A pinch valve for mortar is held crosswise on the end plate of a robot's tool bracket, between two equal pieces. Design that piece; we need 3,000 a year, two per robot.

Datum is the valve's axis. The valve's body is Ø56 over a length of 102 mm, with a Ø64 collar at each end. The end plate's face is 36 mm from the axis. It is 100 mm long in the direction of the valve and 110 mm wide, and has four M8 threads, 72 mm apart lengthwise and 88 mm across.

The print head weighs about 4 kg. Allow 100 N of hose pull, 200 mm from the axis, which must not twist the valve. The valve is taken out often for cleaning, amid wet mortar.

The same block serves above and below, so one program and one stock size cover all 3,000. It is milled from 6061-T6, which is light and quickly cut; a shape this simple does not justify a casting. Wet mortar is alkaline and eats bare aluminium, so the blocks are painted.

Each block is 100 × 110 × 35 mm with half a Ø56 bore. The 100 mm length fits between the valve's collars with 1 mm to spare at each end, so the collars keep the valve from sliding out.

The blocks stop 1 mm short of the axis. This leaves a 2 mm gap between them, so the screws squeeze the valve and not block on block. The hose pull makes 100 N × 0.2 m = 20 Nm, or 20 / 0.028 = 710 N at the bore. Four M8 screws at only 5 Nm press with about 3 kN each, 12 kN in all; on both halves, at a friction of 0.1, that holds 2.4 kN.

Four Ø9 holes run straight through. Long M8 screws pass both blocks into the end plate, so the valve comes free when four screws are out. Over the bore 8 mm of metal remains.

The model, in CadQuery:

```python
"""Valve clamp."""

import cadquery as cq

CLEARANCE = {8: 9}  # ISO 273
CLAMP = (100, 110, 36)
CLAMP_GAP = 1
VALVE_D = 56
CLAMP_SCREWS = [(-36, -44), (36, -44), (36, 44), (-36, 44)]

valve = cq.Workplane("YZ").circle(VALVE_D / 2).extrude(CLAMP[0] / 2, both=True)

result = (
    cq.Workplane("XY", origin=(0, 0, CLAMP_GAP))
    .box(CLAMP[0], CLAMP[1], CLAMP[2] - CLAMP_GAP, centered=(True, True, False))
    .faces(">Z")
    .workplane(origin=(0, 0, CLAMP[2]))
    .pushPoints(CLAMP_SCREWS)
    .hole(CLEARANCE[8])
    .cut(valve)
)
```
